Please design the wall that closes the rear side of the drone's central hub and carries its emergency button. Take the middle of the wall's outer face as datum; the hub's centre lies 320 mm behind it.

- Top and bottom plates: inner faces 50 mm apart. Their edges run 1 mm behind the outer face, then turn square to the arm on each side, 324 mm from the centre. Each plate has 4.5 mm holes for M4 screws, put in from outside, 12 mm behind the face and 48 mm to each side.
- Arm roots: 50 mm square bars on lines from the hub's centre, at 22.5 degrees to each side of the wall's normal.
- Button: M12 thread 12 mm long, at the datum, with a 6 mm nut behind.

Sealant will close the seams, since the hub must keep out water to IP67. The inside is hard to reach once the top plate is on. 40 a year.

The wall has to fill a bent opening, hold two plates and give the sealant continuous edges. One piece of 2 mm 5052 sheet does this, laser cut and bent at an inside radius equal to its thickness.

The middle face is 153 mm wide. A wing of 26 mm at each end turns 22.5 degrees to follow the plates' edges and stops 0.2 mm from the arm root. Flanges along the top and bottom reach 19 mm inward, which leaves 7 mm beyond the centres of the screw holes. Those holes are 5.4 mm, for self-clinching M4 nuts, because nobody can hold a loose nut inside the closed hub.

The flanges end about 10 mm short of the corners, and 2 mm slots beside them keep their bends apart from the wings' bends. The sealant must cover these slots. The button has a 12.2 mm hole; wall and nut use 8 of its 12 mm of thread.

The model, in CadQuery:

```python
"""Tail wall."""

from math import cos, radians, sin, tan
import cadquery as cq

FIRST_ARM = 22.5
CLINCH = {4: (5.4, 7.9, 2), 5: (6.4, 8.7, 2), 6: (8.7, 11, 4)}  # self-clinching nuts: shank, body and its height
ARM_FLAT = 325
SIDE_FLAT = 320
HUB_HALF = 25
WALL_T, WALL_BEND_R, WALL_FLANGE, WALL_SCREW_IN = 2, 2, 19, 12
WALL_GAP, WALL_RELIEF = 0.2, 2
SIDE_WALL_SCREWS = (-48, 48)
BUTTON_D = 12
TUBE_D = 50


def polar(r, angle):
    return r * cos(radians(angle)), r * sin(radians(angle))


def bent_half(plane, half, angle, tip):
    """Half a bent sheet's outline, from the middle to its tip; half is to the sharp outer corner."""
    outer = WALL_BEND_R + WALL_T
    bend = half - outer * tan(radians(angle / 2))

    def around(r, a):
        x, y = polar(r, a)
        return x - outer, y + bend

    dx, dy = polar(WALL_T, angle)
    return (
        plane.moveTo(0, 0)
        .lineTo(0, bend)
        .threePointArc(around(outer, angle / 2), around(outer, angle))
        .lineTo(*tip)
        .lineTo(tip[0] - dx, tip[1] - dy)
        .lineTo(*around(WALL_BEND_R, angle))
        .threePointArc(around(WALL_BEND_R, angle / 2), (-WALL_T, bend))
        .lineTo(-WALL_T, 0)
        .close()
    )


def wall_sizes(flat):
    """Half the middle face and the length of a wing, outside and to sharp corners, and half a flange."""
    turn = radians(FIRST_ARM)
    half = (ARM_FLAT - flat * cos(turn)) / sin(turn)
    wing = flat * sin(turn) - half * cos(turn) - TUBE_D / 2 - WALL_GAP
    return half, wing, round(half) - 10


def rim_wall(flat, screws, holes):
    """A channel with two wings that reach the arm roots. Its outer face is x = 0; holes are (y, z, d)."""
    half, wing, flange = wall_sizes(flat)
    outer = WALL_BEND_R + WALL_T
    dx, dy = polar(wing, 90 + FIRST_ARM)

    wings = (
        bent_half(cq.Workplane("XY", origin=(0, 0, -HUB_HALF)), half, FIRST_ARM, (dx, half + dy))
        .extrude(2 * HUB_HALF)
        .mirror("XZ", union=True)
    )
    relief = (
        cq.Workplane("YZ")
        .pushPoints([(0, s * (HUB_HALF - (outer + 1) / 2)) for s in (-1, 1)])
        .rect(2 * (flange + WALL_RELIEF), outer + 1)
        .extrude(-WALL_T)
    )
    channel = (
        bent_half(cq.Workplane("XZ", origin=(0, flange, 0)), HUB_HALF, 90, (-WALL_FLANGE, HUB_HALF))
        .extrude(2 * flange)
        .mirror("XY", union=True)
    )
    screw_holes = (
        cq.Workplane("XY", origin=(0, 0, -HUB_HALF))
        .pushPoints([(-WALL_SCREW_IN, y) for y in screws])
        .circle(CLINCH[4][0] / 2)
        .extrude(2 * HUB_HALF)
    )
    wall = wings.cut(relief).union(channel).cut(screw_holes)
    for y, z, d in holes:
        wall = wall.cut(cq.Workplane("YZ").center(y, z).circle(d / 2).extrude(-WALL_T))
    return wall


TAIL_WALL_HOLES = [(0, 0, BUTTON_D + 0.2)]

result = rim_wall(SIDE_FLAT, SIDE_WALL_SCREWS, TAIL_WALL_HOLES)
```
